On top of a small ROV's pressure hull sits a block through which the tether's wires come in, and two of these parts per vehicle, 600 a year, fix it there and lead up to eight thin cores, two of them of 0.5 mm², into the dry hull. From the hull's outer flat, going outward, the block has a recess 1.4 mm deep and 16.2 mm wide for an O-ring of 11.8 mm bore, then an M10 x 1 thread, and nothing may pass 10.5 mm; going inward come 2 mm of hull wall and a 4 mm washer, both with 12 mm holes, and an M10 x 1 nut 5 mm high. The part is tightened into the block at 3 N m from the hull side before the block is mounted, the nut then pulls with 2 kN, and the outside is sea water at 15.3 bar.

Clamp and cable duct in one means a hollow bolt with a thread at each end. It is turned from 303 stainless, which cuts well. Its sulphur would let sea water pit it, but the part lies dry, behind the O-ring and the block's own seals.

A plain middle of 11.8 mm stands on the recess's floor, backs the O-ring and passes the hull wall. It is 1.4 + 2 + 1.5 = 4.9 mm long and enters the washer by 1.5 mm, so it locates block and washer. The outer threaded end is 9 mm long with its undercut and stops 10.4 mm from the flat. The inner one goes 1.5 mm beyond the nut.

The 6 mm bore takes the cores. Its inner end is broached to a 6 mm hexagon: only the corners are cut, and the key works from the hull side.

At the 8.6 mm undercuts the section is π/4 × (8.6² − 6²) = 30 mm², so 2 kN causes 67 MPa.

The part in build123d (millimetres):

```python
"""Tether bolt. z = 0 is the shoulder on the recess's floor, 1.4 mm outward from the hull's flat; z runs into the hull."""

from build123d import *

GROOVE_DEEP = 1.4
FINE = 1  # pitch of the fine threads
HULL_BORE = 90
HULL_FLAT = 47  # the hull's outer flat, from the hull's axis
TETHER_BOLT = (10, 6, 9)
BOLT_THREAD_L = 9  # a shank no longer than this is threaded up to an undercut at the shoulder
BOLT_SEAT = HULL_FLAT + GROOVE_DEEP
PILOT_D = 11.8
PILOT_IN_WASHER = 1.5
HULL_WASHER = (18, 18, 4)  # its back is curved to the hull's bore
HULL_NUT = (10, 16, 5)  # thread, flats, height; tightened to 4 N m, 2 kN, with a slotted socket that passes the wires


def half_section(*corners):
    """The half section of a turned piece, from corners (diameter, z) or (diameter, z, chamfer)."""
    plain = [Vector(c[0] / 2, c[1]) for c in corners]
    points = []
    for k, (corner, here) in enumerate(zip(corners, plain)):
        beside = (plain[k - 1], plain[(k + 1) % len(plain)])
        points += [here + (other - here).normalized() * corner[2] for other in beside] if len(corner) == 3 else [here]
    with BuildSketch(Plane.XZ) as section:
        with BuildLine():
            Polyline(*points, close=True)
        make_face()
    return section.sketch


def pilot_heights(hull_bore):
    """From a hollow bolt's shoulder to the end of its pilot, and to the end of the nut's thread."""
    wall = BOLT_SEAT - hull_bore / 2
    return wall + PILOT_IN_WASHER, wall + HULL_WASHER[2] + HULL_NUT[2] + 1.5 * FINE


def hollow_bolt(d, bore, length, hull_bore):
    """Bored for wires, with a hexagon socket; the shank points to -z."""
    (pilot, end), stud = pilot_heights(hull_bore), HULL_NUT[0]
    neck = ((d, -1.5), (d - 1.4, -1.5), (d - 1.4, 0)) if length <= BOLT_THREAD_L else ((d, 0),)
    return socket_screw(half_section((bore, -length, 0.4), (d, -length, 0.6), *neck, (PILOT_D, 0), (PILOT_D, pilot, 0.6), (stud - 1.4, pilot), (stud - 1.4, pilot + 1.5),
                                     (stud, pilot + 1.5), (stud, end, 0.6), (bore, end, 0.6)), bore, end, bore)


def socket_screw(section, key, top, deep):
    with BuildPart() as screw:
        revolve(section, Axis.Z)
        with BuildSketch(Plane.XY.offset(top)):
            RegularPolygon(key / 2, 6, major_radius=False)
        extrude(amount=-deep, mode=Mode.SUBTRACT)
    return screw.part


result = hollow_bolt(*TETHER_BOLT, HULL_BORE)
```
